A spring balancer pulls on a robot's lower arm through a rod eye, and this part joins the two. The pull reaches 44 kN, and the eye rocks with every stroke of the arm.

All depths count from the near face of the arm's lug. The arm supports the part in two 50 H7 bores in line, at 0 to 40 and at 110 to 136, where the second ends blind. The eye lies between them, at 57 to 107. It holds two needle bearings without inner rings, for a 50 shaft, each 24 wide.

A steel strip, 20 wide, will be screwed across the mouth of the near bore to keep the part in. The part must not turn in the arm, and a fitter must be able to pull it out from the near side. Number a year: 300.

The needles run straight on this pin, so its surface must be hard while its core stays tough: 16MnCr5, turned, case-hardened and ground. With the pull at 82 and the supports centred at 20 and 123, the bending moment is 44 × 62 × 41 / 103 = 1,086 N m. A solid 50 section sees 1,086,000 / 12,272 = 88 MPa, so a plain cylinder is enough.

The diameter is 49.98, which slides into both bores. The length is 135.5 in a depth of 136, so the strip can lie flat on the lug without the pin bottoming.

Two M6 threads, 14 deep, stand 17 either side of the centre in the near end. Screws with 10 mm heads, one on each side of the strip, would leave 2 mm to each of its edges. The pin could then turn by acos(15 / 17) = 28° each way before a head met the strip, which is not allowed. So the strip is screwed to the pin itself, and the strip's designer is asked for two 6.6 holes, 34 apart on its centreline, to take these screws. With the strip off, the same threads take a puller.

CAD program (CadQuery, mm):

```python
"""Eye pin."""

import math
import cadquery as cq

LEAD = 1  # lead-in chamfer
PITCH = {3: 0.5, 4: 0.7, 5: 0.8, 6: 1, 8: 1.25, 10: 1.5, 12: 1.75, 16: 2, 20: 2.5}


def tap_depths(m, depth):
    """Tap drill, and how deep it goes."""
    pitch = PITCH[m]
    return round(m - pitch + 0.01, 1), depth + 3 * pitch


LUG_Y = (-218, -178)
EYE_PIN_D, EYE_PIN_END = 50, -82

EYE_PIN_LENGTH = EYE_PIN_END - LUG_Y[0] - 0.5
# screws through the strip stop the pin from turning; their threads take a puller
EYE_PIN_HOLES = [(17 * math.cos(math.radians(a)), 17 * math.sin(math.radians(a))) for a in (30, 210)]
d, depth = 6, 14
core, drilled = tap_depths(d, depth)

tapped_hole = (
    cq.Workplane("XZ")
    .polyline([
        (0, 0),
        (d / 2, 0),
        (d / 2, depth),
        (core / 2, depth),
        (core / 2, drilled),
        (0, drilled + 0.3 * core),
    ])
    .close()
    .revolve(360, (0, 0), (0, 1))
)

result = (
    cq.Workplane("XY")
    .circle((EYE_PIN_D - 0.02) / 2)
    .extrude(EYE_PIN_LENGTH)
    .faces("<Z or >Z")
    .edges()
    .chamfer(LEAD)
)
for x, y in EYE_PIN_HOLES:
    result = result.cut(tapped_hole.translate((x, y, 0)))
```
